A hose full of motor cables rises out of a robot's base, bends to the horizontal and leaves for the arm. It has to be held where the bend ends.

- Seat: a flat machined shelf with two M5 threads, 20 mm apart across the hose.
- The hose's axis runs level, 73 mm above the shelf and midway between the threads.
- It is held where its bend ends, 17 mm beyond the line of the threads; the hose comes from the threads' side.
- Hose Ø25, in a split rubber grommet whose groove is 29 mm across and 3 mm wide.
- The harness arrives finished, with connectors on, and cannot be threaded through a closed hole.
- Allow 50 N of pull along the hose.
- Splashed coolant; 300 a year.

An angle does this with one bend: a foot on the shelf and an upright with the eye. It is laser-cut from 3 mm S235, which suits the grommet and needs no tool at 300 a year, then tumbled, bent and zinc-plated.

The eye is a 29 mm hole in a round head 38 mm wide, which leaves a 4.5 mm ring. It is open at the top by 22 mm. The soft hose can be pressed in through the gap, but the grommet, 29 mm across in its groove, stays put.

At 50 N the fold sees 50 × 73 = 3650 N mm. Over a section 38 mm wide and 3 mm thick that is 64 MPa, well below yield, so no rib or gusset is needed.

The foot is 26 mm long and points back under the hose's bend, with its two holes 18 mm from the upright's far face. The inner bend radius is 3 mm, equal to the sheet.

The model, in OpenSCAD:

```openscad
/* Turret bracket. Its foot lies on the shelf, z = 0, toward +x, with the threads at x = 18; the upright's far face is x = 0, and the hose leaves toward -x. */

$fn = 96;
eps = 0.01;

CLEAR_M5 = 5.5;

BRACKET = [38, 26, 32, 3];  // width, foot, height of a lower bracket's eye (not used here), sheet
BRACKET_SCREWS = [[18, 10], [18, -10]];
BRACKET_GAP = 22;  // the eye is open at the top: the finished harness is laid in from above
HOSE_D = 25;  // the sleeve round the leads of motors 3 to 6
HOSE_BEND = 76;  // its least radius
GROMMET = [HOSE_D, 29, 34, BRACKET[3]];
SHELF_UP = 303;  // height above the floor of the shelf
HOSE_RISE = 300;  // height above the floor of the start of the hose's bend
TURRET_BRACKET_EYE = HOSE_RISE + HOSE_BEND - SHELF_UP;
eye = TURRET_BRACKET_EYE;

width = BRACKET[0];
foot = BRACKET[1];
t = BRACKET[3];

function arc(centre, r, from, to, steps = 24) =
    [for (i = [0:steps])
        let (a = from + (to - from) * i / steps)
        centre + r * [cos(a), sin(a)]];

// The bent sheet, seen from the side: x along the foot, y up.
module outline() {
    bend = [2 * t, 2 * t];
    polygon(concat(
        [[foot, 0], [foot, t]],
        arc(bend, t, 270, 180),
        [[t, eye], [0, eye]],
        arc(bend, 2 * t, 180, 270)
    ));
}

// Puts children at the eye, with their x along y, their y up and their z toward +x.
module at_eye() {
    translate([0, 0, eye]) rotate([90, 0, 90]) children();
}

difference() {
    union() {
        rotate([90, 0, 0])
            linear_extrude(height = width, center = true) outline();
        at_eye() cylinder(d = width, h = t);
    }

    at_eye() translate([0, 0, -eps]) {
        cylinder(d = GROMMET[1], h = t + 2 * eps);
        translate([-BRACKET_GAP / 2, 0, 0])
            cube([BRACKET_GAP, width / 2 + 1, t + 2 * eps]);
    }

    for (p = BRACKET_SCREWS)
        translate([p[0], p[1], -eps])
            cylinder(d = CLEAR_M5, h = t + 2 * eps);
}
```
